This part locks a plug-in power module into its bay and lets a thumb release it. Positions are inward from the right wall's outer face, back from the front panel (y) and up from the underside (z).

- Wall: 0.8 thick, with two tooth slots 2.6 high at z 12.3 and 25.7, open from y 3.5 to 17 (lower) and 15.4 (upper).
- Fixing points: two eyelets drawn inward, 3.5 across, at y 47.9, z 21.7 and y 63.2, z 18.5; flared afterwards to 4.3 at 45 degrees.
- Bay: catches two teeth 14.4 apart about z 19, 2 to 3 proud, front faces at y 7. Its wall must push them in on insertion.
- Panel passage: z 9.6 to 28, ending 6.8 inward, which is the stop.
- A plastic thumb pad is moulded on later, centred 9 inward, y −12.8 to −32, 18.4 high, 3.8 thick.
- Release within 25 N at y −23; survive 60 N there, and a 150 N pull while caught.
- 300,000 a year.

One strip can be spring, teeth and arm together. It is C45 steel, 0.8 thick, stamped and bent soft, then hardened to 45 HRC, nickel plated and baked straight afterwards at about 200 °C for some hours, as hydrogen from the plating can crack steel this hard.

The leaf is 17 wide and lies flat on the wall. About 8 N at the pad brings the teeth flush, before any preload. At the stop, 5.2 mm in, the section through the front eyelet hole sees about 730 MPa, again before preload. A 60 N shove then puts up to 60 × 23 / 1.02 = 1,350 MPa into the 9.6 wide neck beside the teeth, close to yield, so it needs testing.

The teeth are folded out of the leaf and stand 2.2 proud. Their front is square, and the rear slopes at about 22 degrees for insertion. The neck frees their bends; a 150 N pull bends it with about 340 MPa.

Ahead of the panel the strip steps inward to a 15 wide blade. Two 2.5 holes let the pad's plastic lock through it. The eyelet holes are countersunk for the flare.

CAD program (OpenSCAD, mm):

```openscad
/*
Latch.

x runs from the left wall's outer face to the right wall's at W, y back from the front panel.
z = 0 is the latch's mid-height, LATCH_Z above the underside; only EYELETS gives (y, z) with z from the underside.
*/

$fn = 96;

W = 86.4;
T = 0.8;  // sheet
MID = T / 2;
LATCH_Z = 19;
LATCH_W = 17;
LATCH_R = 1.2;
LATCH_END = 68;
LATCH_KNEE = -12.8;
LATCH_X = W - T - MID;
TOOTH_Y = [7, 14.5];
TOOTH_PITCH = 14.4;
TOOTH_OUT = 2.2;
TOOTH_LAND = 1.5;
EYELETS = [[47.9, 21.7], [63.2, 18.5]];
EYELET_D = 2.7;
EYELET_FLARE = 0.4;
EYELET_HOLE = 3.7;
// inside the paddle
BLADE_W = 15;
BLADE_END = -30.5;
KEY_Y = [-19, -26];
KEY_D = 2.5;
PADDLE_X = 77.4;

outer = LATCH_R + T;  // outside bend radius
half = TOOTH_PITCH / 2;
neck = TOOTH_PITCH / 2 - MID - LATCH_R - T;
eps = 0.01;

// points of a quarter bend about c, from angle a to angle b
function bend(c, r, a, b) =
    let (n = $fn / 4)
    [for (i = [0:n]) let (t = a + (b - a) * i / n) c + r * [cos(t), sin(t)]];

module teeth() {
    x = LATCH_X - MID + outer;
    z = half + MID - outer;
    difference() {
        translate([0, TOOTH_Y[1], 0])
            rotate([90, 0, 0])
                linear_extrude(TOOTH_Y[1] - TOOTH_Y[0])
                    polygon(concat(
                        [[W + TOOTH_OUT, -half - MID]],
                        bend([x, -z], outer, 270, 180),
                        bend([x, z], outer, 180, 90),
                        [[W + TOOTH_OUT, half + MID], [W + TOOTH_OUT, half - MID]],
                        bend([x, z], LATCH_R, 90, 180),
                        bend([x, -z], LATCH_R, 180, 270),
                        [[W + TOOTH_OUT, -half + MID]]
                    ));
        lead_in();
    }
}

// the lead-in starts inside the wall; the front face is square
module lead_in() {
    linear_extrude(2 * LATCH_W, center = true)
        polygon([
            [W + TOOTH_OUT, TOOTH_Y[0] + TOOTH_LAND],
            [W + TOOTH_OUT + eps, TOOTH_Y[0] + TOOTH_LAND],
            [W + TOOTH_OUT + eps, TOOTH_Y[1] + eps],
            [W - 0.2, TOOTH_Y[1] + eps],
            [W - 0.2, TOOTH_Y[1]]
        ]);
}

module latch() {
    wall_bend = [LATCH_X + MID - outer, LATCH_KNEE + outer];
    paddle_bend = [PADDLE_X + MID + LATCH_R, LATCH_KNEE - LATCH_R];
    linear_extrude(LATCH_W, center = true)
        polygon(concat(
            [[LATCH_X + MID, LATCH_END]],
            bend(wall_bend, outer, 0, -90),
            bend(paddle_bend, LATCH_R, 90, 180),
            [[PADDLE_X + MID, BLADE_END], [PADDLE_X - MID, BLADE_END]],
            bend(paddle_bend, outer, 180, 90),
            bend(wall_bend, LATCH_R, -90, 0),
            [[LATCH_X - MID, LATCH_END]]
        ));
}

module neck_sides() {
    for (k = [-1, 1])
        translate([W / 2, (TOOTH_Y[0] + TOOTH_Y[1]) / 2, k * (neck + LATCH_W) / 2])
            cube([W, TOOTH_Y[1] - TOOTH_Y[0] + 3, LATCH_W - neck], center = true);
}

module blade_sides() {
    x = PADDLE_X + MID + LATCH_R;
    for (k = [-1, 1])
        translate([x / 2, BLADE_END / 2, k * (BLADE_W / 2 + LATCH_W) / 2])
            cube([x, -BLADE_END + 2 * eps, LATCH_W - BLADE_W / 2], center = true);
}

module keys() {
    for (y = KEY_Y)
        translate([PADDLE_X, y, 0])
            rotate([0, 90, 0])
                cylinder(d = KEY_D, h = 2 * T, center = true);
}

// countersunk from the latch's inner face
module eyelet_hole() {
    flare_r = (EYELET_D + T + 2 * EYELET_FLARE) / 2;
    hole_r = EYELET_HOLE / 2;
    translate([0, 0, -eps]) {
        cylinder(r = hole_r, h = T + 2 * eps);
        cylinder(r1 = flare_r + eps, r2 = hole_r - eps, h = flare_r - hole_r + 2 * eps);
    }
}

difference() {
    union() {
        difference() {
            latch();
            neck_sides();
            blade_sides();
        }
        teeth();
    }
    keys();
    for (p = EYELETS)
        translate([W - 2 * T, p[0], p[1] - LATCH_Z])
            rotate([0, 90, 0])
                eyelet_hole();
}
```
